- Folding arm of a 48 g quadcopter: carries a motor and joins it to the body.
- Datum: motor axis, heights from the floor (mm).
- Motor: can 7 x 16, front face at 27.7, nose 2.5 across; it must go in from below. Two 0.6 leads come up beside it and leave through the hinge.
- Hinge axis: 19 away. Body faces at 16.3 and 20.3. Above, a socket 5.8 x 2.1 deep, and a groove 1.4 deep out to radius 4.1 that ends 14.3° past the open arm's centreline. Below, a 3.6 pin reaching 21.4, cut away above 17.6 on the side that the leads sweep, and a sprung 45° cone at radius 4.5. Walls stand 3.6 from the centreline of the open arm and of the folded one, 117° round.
- Leg: two hooks, 2.4 wide, catch at 20.4.
- Propeller: its hub, 4.2 across, reaches down to 28.6 and must turn freely.
- Guard tongue: 4.5 x 0.6, mean radius 5.2, on the outer side, under a bar 1.6 high.
- Loads: 5 N sideways at the motor; 7.5 N up, 15 N on uneven floors.
- 1,200,000 a year.

One ABS moulding does it all, since every extra piece would be bought 1.2 million times.

The beam is an inverted channel, 7 mm wide with 1.05 mm walls, and the leads lie inside. It is 3.8 mm high in the hinge and steps up to 5.3 mm outside. At its weakest, 13.9 mm from the motor, 7.5 N gives about 16 MPa; 15 N doubles that and needs a test.

A hollow 5.6 mm journal turns in the socket and lets the leads through. A key on it meets the groove's end. Below, a 1.2 mm bridge closes the channel where the cone rides, and the leads cross above it. Chamfered lower edges give the cone its click.

The motor's sleeve has a 7.2 mm bore with four ribs on a 6.9 mm circle. Four slots let it spring, so it grips without a tight bore. A 1.5 mm lip stops the can. Pockets take the leg's hooks, and a loop outside takes the guard.

CAD program (build123d, mm):

```python
"""Arm."""

import functools
import math
from build123d import *

DRAFT = 1.0
JOURNAL_D = 5.6
JOURNAL_H = 2.1
PIVOT_BORE = 3.8
STOP_R, STOP_H, STOP_ANGLE = 4, 1.4, 28  # a key on the journal runs in a groove of the upper lug, whose solid end stops the open arm
ARM_L, ARM_W = 19, 7
ARM_WALL = 1.05
ARM_UNDER, ROOT_TOP, BEAM_TOP = 16.4, 20.2, 21.7
STEP_X, STEP_RUN, STEP_R = -9.4, 1.2, 1.2
ARM_CHAMFER, ARM_ROUND = 0.3, 0.5
TRACK_R, TRACK_T = 5.1, 1.2  # the underside is closed from the key out to here, where the detent rides; the leads pass above
COLLAR_D, COLLAR_UNDER = 9.7, 15.6
BULGE_D, BULGE_W, BULGE_ROUND = 11.4, 5.6, 0.3
SLEEVE_D, SLEEVE_TOP, SLEEVE_MOUTH = 9.3, 29.2, 4.8
SLOT_W, SLOT_R, SHORT_SLOT_Z = 3.1, 0.4, 25.4
LOOP_IN, LOOP_OUT, LOOP_ANGLE, LOOP_GAP = 5.55, 6.6, 74, 4.8  # takes the tongue of a clip-on guard, which is an accessory
LOOP_UNDER, LOOP_SEAT, LOOP_BAR = 17.3, 19.5, 20.1
LEAD_WAY_W = 2.4
HOOK_W = 2.4
HOOK_OUT = 4.5
HOOK_BARB = 0.35
HOOK_Z = 20.4
MOTOR_D = 7
MOTOR_TOP = 27.7
MOTOR_PLAY, GRIP_L, RIB_R, CRUSH = 0.2, 7, 0.5, 0.1  # four ribs in the sleeve grip the can, this tight on diameter
UP = (Align.CENTER, Align.CENTER, Align.MIN)
DOWN = (Align.CENTER, Align.CENTER, Align.MAX)


def tan(degrees):
    return math.tan(math.radians(degrees))


def level(z):
    return Plane.XY.offset(z)


def sector(z, radius, start, end):
    with BuildSketch(level(z)) as wedge:
        with BuildLine():
            arc = CenterArc((0, 0), radius, start, end - start)
            Polyline(arc @ 1, (0, 0), arc @ 0)
        make_face()
    return wedge.sketch


def beam_outline(z, inset=0):
    with BuildSketch(level(z)) as outline:
        with Locations((-ARM_L, 0)):
            Circle(ARM_W / 2 - inset)
            Rectangle(ARM_L, ARM_W - 2 * inset, align=(Align.MIN, Align.CENTER))
    return outline.sketch


def beam_profile(drop=0):
    """The beam's top from the side: low under the fork, a ramp, and high to the collar."""
    with BuildSketch(Plane.XZ) as profile:
        ramp = STEP_X + drop * 0.4
        Polygon((-2 * ARM_L, 0), (1, 0), (1, BEAM_TOP - drop), (ramp, BEAM_TOP - drop), (ramp - STEP_RUN, ROOT_TOP - drop), (-2 * ARM_L, ROOT_TOP - drop), align=None)
        fillet([v for v in profile.vertices() if -ARM_L < v.X < 0], STEP_R)
    return profile.sketch


def guard_loop():
    with BuildPart() as loop:
        with BuildSketch(Plane.XZ.rotated((0, 0, -LOOP_ANGLE / 2))) as post:
            with BuildLine():
                SagittaArc((LOOP_OUT, LOOP_BAR), (COLLAR_D / 2 - 0.4, LOOP_UNDER), 0.6)
                Polyline((LOOP_OUT, LOOP_BAR), (LOOP_OUT, BEAM_TOP), (LOOP_IN, BEAM_TOP), (LOOP_IN, LOOP_SEAT), (COLLAR_D / 2 - 0.4, LOOP_SEAT), (COLLAR_D / 2 - 0.4, LOOP_UNDER))
            make_face()
            fillet(post.vertices().group_by(Axis.Y)[-1], 0.3)
        revolve(axis=Axis.Z, revolution_arc=LOOP_ANGLE)
        Box(2 * LOOP_OUT + 1, LOOP_GAP, LOOP_BAR, align=UP, mode=Mode.SUBTRACT)
    return loop.part


def track_bridge(z):
    """Where the detent's track crosses the leads' way."""
    with BuildSketch(level(z)) as plan:
        with Locations((-ARM_L, 0)):
            Circle(TRACK_R)
            Circle(STOP_R, mode=Mode.SUBTRACT)
        Rectangle(ARM_L, LEAD_WAY_W + 0.1, align=(Align.MAX, Align.CENTER), mode=Mode.INTERSECT)
    return plan.sketch


def arm_room():
    """The motor's bore, the channel for its leads, the hollow pivot and the hooks' pockets, all open below."""
    with BuildPart() as room:
        with BuildSketch(level(ARM_UNDER - 0.01)):
            with Locations((-ARM_L, 0)):
                Rectangle(ARM_L, ARM_W - 2 * ARM_WALL, align=(Align.MIN, Align.CENTER))
                Circle(TRACK_R - 0.02, mode=Mode.SUBTRACT)
            Circle(COLLAR_D / 2 + 0.2, mode=Mode.SUBTRACT)
            split(bisect_by=Plane.YZ.offset(-1), keep=Keep.BOTTOM)
        extrude(amount=BEAM_TOP - ARM_UNDER, taper=DRAFT * 0.6)
        extrude(beam_profile(ARM_WALL), amount=ARM_W, both=True, mode=Mode.INTERSECT)
        with BuildSketch(level(COLLAR_UNDER)):
            Rectangle(ARM_L, LEAD_WAY_W, align=(Align.MAX, Align.CENTER))
        extrude(amount=ROOT_TOP - ARM_WALL - COLLAR_UNDER, taper=DRAFT * 0.6)
        extrude(track_bridge(COLLAR_UNDER), amount=ROOT_TOP - COLLAR_UNDER, mode=Mode.SUBTRACT)
        with BuildSketch(level(COLLAR_UNDER)):
            with Locations((-ARM_L, 0)):
                Circle(PIVOT_BORE / 2 + 0.02)
        extrude(amount=ROOT_TOP + JOURNAL_H + 0.1 - COLLAR_UNDER, taper=DRAFT * 0.6)
        with BuildSketch(Plane.XZ):
            bore = (MOTOR_D + MOTOR_PLAY) / 2
            Polygon((0, COLLAR_UNDER), (bore + 0.4, COLLAR_UNDER), (bore + 0.09, COLLAR_UNDER + 0.3), (bore, MOTOR_TOP - 2.9), (bore, MOTOR_TOP), (0, MOTOR_TOP), align=None)
        revolve(axis=Axis.Z)
        with Locations((0, 0, MOTOR_TOP - GRIP_L)), PolarLocations((MOTOR_D - CRUSH) / 2 + RIB_R, 4, start_angle=45):
            Cylinder(RIB_R, GRIP_L, align=UP, mode=Mode.SUBTRACT)
            Cone(RIB_R - 0.3, RIB_R, 1.2, align=DOWN, mode=Mode.SUBTRACT)
        with BuildSketch(level(COLLAR_UNDER)):
            Rectangle(HOOK_W + 0.35, 2 * HOOK_OUT + 1)
            Circle(HOOK_OUT + 0.1, mode=Mode.INTERSECT)
        extrude(amount=HOOK_Z - COLLAR_UNDER, taper=DRAFT * 0.6)
    return room.part


def sleeve_slots():
    """Two long slots that run down to the hooks' ledges, and two short ones."""
    with BuildPart() as slots:
        with BuildSketch(level(SHORT_SLOT_Z)):
            Rectangle(SLEEVE_D + 1, SLOT_W - 0.2)
        extrude(amount=SLEEVE_TOP + 1 - SHORT_SLOT_Z, taper=-DRAFT * 0.6)
        fillet(slots.edges().group_by(Axis.Z)[0].filter_by(Axis.X), SLOT_R)
        with BuildSketch(level(HOOK_Z)):
            Rectangle(SLOT_W - 0.2, BULGE_D)
            Circle(HOOK_OUT + HOOK_BARB + 0.03, mode=Mode.INTERSECT)
        extrude(amount=SLEEVE_TOP + 1 - HOOK_Z, taper=-DRAFT * 0.6)
        Cylinder(MOTOR_D / 2 - 0.1, MOTOR_TOP, align=UP, mode=Mode.SUBTRACT)
        with Locations((0, 0, MOTOR_TOP)):
            Cone(MOTOR_D / 2 - 0.1, MOTOR_D / 2 - 0.15, 3, align=UP, mode=Mode.SUBTRACT)
    return slots.part


@functools.cache
def make_arm():
    with BuildPart() as beam:
        extrude(beam_outline(ARM_UNDER), amount=BEAM_TOP - ARM_UNDER + 1, taper=DRAFT * 0.6)
        extrude(beam_profile(), amount=ARM_W, both=True, mode=Mode.INTERSECT)
        chamfer([e for e in beam.edges().group_by(Axis.Z)[0] if e.center().X < -1], ARM_CHAMFER)
        fillet([e for e in beam.edges() if e.bounding_box().min.Z > ROOT_TOP - 0.1 and (abs(e.center().Y) > 1 or e.center().X < -ARM_L)], ARM_ROUND)
    with BuildPart() as collar:
        with BuildSketch(level(COLLAR_UNDER)) as plan:
            Circle(BULGE_D / 2)
            Rectangle(BULGE_W, BULGE_D + 1, mode=Mode.INTERSECT)
            fillet(plan.vertices(), 0.5)
        extrude(amount=BEAM_TOP - COLLAR_UNDER, taper=DRAFT * 0.8)
        fillet(collar.edges().group_by(Axis.Z)[-1], BULGE_ROUND)
        with BuildSketch(level(COLLAR_UNDER)):
            Circle(COLLAR_D / 2)
        extrude(amount=BEAM_TOP - COLLAR_UNDER, taper=DRAFT * 0.8)
    with BuildPart() as arm:
        with Locations((0, 0, BEAM_TOP)):
            Cone(SLEEVE_D / 2, SLEEVE_D / 2 - (SLEEVE_TOP - BEAM_TOP) * tan(DRAFT), SLEEVE_TOP - BEAM_TOP, align=UP)
        fillet(arm.edges().group_by(Axis.Z)[-1], 1)
        add([collar.part, beam.part, guard_loop()])
        with Locations((-ARM_L, 0, ROOT_TOP)):
            Cylinder(JOURNAL_D / 2, JOURNAL_H, align=UP)
        chamfer([e for e in arm.edges().filter_by(GeomType.CIRCLE) if abs(e.center().Z - ROOT_TOP - JOURNAL_H) < 0.01], 0.3)
        extrude(sector(ROOT_TOP, STOP_R, -STOP_ANGLE / 2, STOP_ANGLE / 2).moved(Location((-ARM_L, 0))), amount=STOP_H)
        add(arm_room(), mode=Mode.SUBTRACT)
        extrude(track_bridge(ARM_UNDER + TRACK_T), amount=ROOT_TOP - ARM_UNDER, mode=Mode.SUBTRACT)  # hidden under the upper lug
        add(sleeve_slots(), mode=Mode.SUBTRACT)
        with Locations((0, 0, MOTOR_TOP)):
            Cylinder(SLEEVE_MOUTH / 2, SLEEVE_TOP - MOTOR_TOP, align=UP, mode=Mode.SUBTRACT)
    return arm.part


result = make_arm()
```
